900 a year are needed of this swinging jaw, which carries the user's finger on an air gripper. Datum: the pivot's axis, with the jaw upright when shut.
- Pivot: a fixed 4.77 mm pin, in a window 20.76 mm wide with hard walls that take side loads. The sill is 20.9 mm below.
- Drive: a link 7.9 mm wide, end radius 3.5 mm, on a 4 × 20 mm pin held in the jaw, 7.13 mm below the pivot and 2.32 mm inward. The link comes from inside, level when shut and tilted up to 56° when open.
- Swing: 90° outward. A yoke then lies 7.6 mm above the pivot and reaches to 10.8 mm inward of it.
- Finger: tongue 12.7 mm wide, 3.5 mm high, corner radius 3.5 mm, on either broad face; two M5 screws at 15.2 and 27.9 mm up.
- Load: 33 N m about the pivot.

The jaw turns on its pin without a bush and carries the threads for the finger, so it is pre-hardened 42CrMo4, satin chrome plated. Outline, fork and both pin holes are milled and reamed in one set-up, which fixes the heel's position. The sides are then ground to 20.71 mm, for 0.02 mm of play a side after plating.

The jaw is 15.9 mm thick. Channels 3.8 mm deep in both broad faces leave 8.3 mm of thread for each M5 screw. If the whole 33 N m acts at the lower screw hole, the stress there is 33,000 / 383 = 86 MPa. The channels are milled 12.73 mm wide, which leaves the 12.7 mm tongue 0.01 mm of play a side after plating. Milled to 12.7 mm, they would be narrowed to 12.69 mm by the plating, and the tongue would be 0.01 mm too wide to enter.

An 8.1 mm fork takes the link with 0.1 mm a side, and its floor clears the link's end by 0.3 mm. The heel hole is 3.98 mm, so the 4 mm pin is pressed in. The tail's inner corner has a 6.5 mm radius, because a square one would strike the yoke at full opening.

The part in build123d (millimetres):

```python
"""Jaw."""

from math import cos, radians, sin
from build123d import *

EDGE = 0.3
WINDOW_W = 20.8
COAT, PLATING = 0.02, 0.005  # what hard anodising and chrome add to a face; the running fits leave room for it
SIDE_PLAY = 0.02  # a side, of the jaws in the coated windows
JAW_W, JAW_T, JAW_L, JAW_TAIL = WINDOW_W - 2 * (COAT + PLATING + SIDE_PLAY), 15.9, 33.8, 11.2
TAIL_OUTER_R, TAIL_INNER_R = 1, 6.5
CHANNEL_W, CHANNEL_DEPTH, CHANNEL_FROM, CHANNEL_R = 12.73, 3.8, 9.2, 3.2  # once plated, the width takes a 12.7 tongue
FINGER_THREAD, FINGER_HOLES = 5, (15.2, 27.9)  # two M5 for the user's finger
JAW_BORE_D = 4.8  # 0.03 of play on the pivot pin
HEEL_ARM, HEEL_ANGLE = 7.5, 18  # heel pin, below the pivot and inward
HEEL = (-HEEL_ARM * sin(radians(HEEL_ANGLE)), -HEEL_ARM * cos(radians(HEEL_ANGLE)))
LINK_R = 3.5
FORK_W, FORK_GAP = 8.1, 0.3
LINK_PIN_HOLE_D = 3.98
JAW_FORK_FLOOR, JAW_FORK_R, JAW_LEAD_IN_Z = HEEL_ARM - LINK_R - FORK_GAP, 12.5, -2


def polar(angle, r, z=0, side=0):
    a = radians(angle)
    return [r * cos(a) - side * sin(a), r * sin(a) + side * cos(a), z]


def facing(angle, r):
    """The plane at radius r that looks outward, with its Y upward."""
    return Plane(polar(angle, r), x_dir=polar(angle + 90, 1), z_dir=polar(angle, 1))


def lead_in(width, length):
    """Chamfers the mouth of a fork that runs along X and opens upward at the origin."""
    with BuildPart(mode=Mode.PRIVATE) as wedge:
        with BuildSketch(Plane.YZ):
            Polygon((-width / 2, -EDGE), (width / 2, -EDGE), (width / 2 + EDGE, 0), (-width / 2 - EDGE, 0), align=None)
        extrude(amount=length)
    return wedge.part


def jaw_outline():
    with BuildSketch(mode=Mode.PRIVATE) as outline:
        with Locations((0, -JAW_TAIL)):
            Rectangle(JAW_T, JAW_TAIL + JAW_L, align=(Align.CENTER, Align.MIN))
        fillet(outline.vertices().group_by(Axis.Y)[0].sort_by(Axis.X)[0], TAIL_INNER_R)
        fillet(outline.vertices().group_by(Axis.Y)[0].sort_by(Axis.X)[-1], TAIL_OUTER_R)
    return outline.sketch


fork_mouth = lead_in(FORK_W, JAW_TAIL)
with BuildPart() as jaw:
    extrude(Plane.XZ * jaw_outline(), amount=JAW_W / 2, both=True)
    chamfer(jaw.faces().filter_by(Plane.XZ).edges(), EDGE)
    # A channel in each broad face locates the finger
    for angle in (0, 180):
        with BuildSketch(facing(angle, JAW_T / 2)):
            with Locations((0, CHANNEL_FROM)):
                RectangleRounded(CHANNEL_W, JAW_L, CHANNEL_R, align=(Align.CENTER, Align.MIN))
        extrude(amount=-CHANNEL_DEPTH, mode=Mode.SUBTRACT)
    with Locations(*[Plane.YZ * Pos(0, z) for z in FINGER_HOLES]):
        Hole(FINGER_THREAD / 2)
    # Fork for the link: its floor is square to the heel's arm and runs out short of the outer face
    with BuildSketch(Plane.XZ):
        with Locations(Rot(Z=-HEEL_ANGLE) * Pos(-JAW_T / 2, -JAW_FORK_FLOOR - JAW_FORK_R)):
            SlotCenterToCenter(JAW_T, 2 * JAW_FORK_R)
    extrude(amount=FORK_W / 2, both=True, mode=Mode.SUBTRACT)
    with Locations(Plane((-JAW_T / 2, 0, JAW_LEAD_IN_Z), x_dir=(0, 0, -1), z_dir=(-1, 0, 0))):
        add(fork_mouth, mode=Mode.SUBTRACT)
    # Pivot and heel holes, chamfered on both sides
    for (x, z), d in (((0, 0), JAW_BORE_D), (HEEL, LINK_PIN_HOLE_D)):
        with Locations(*[Plane((x, side * JAW_W / 2, z), z_dir=(0, side, 0)) for side in (1, -1)]):
            CounterSinkHole(d / 2, d / 2 + EDGE, counter_sink_angle=90)

result = jaw.part
```
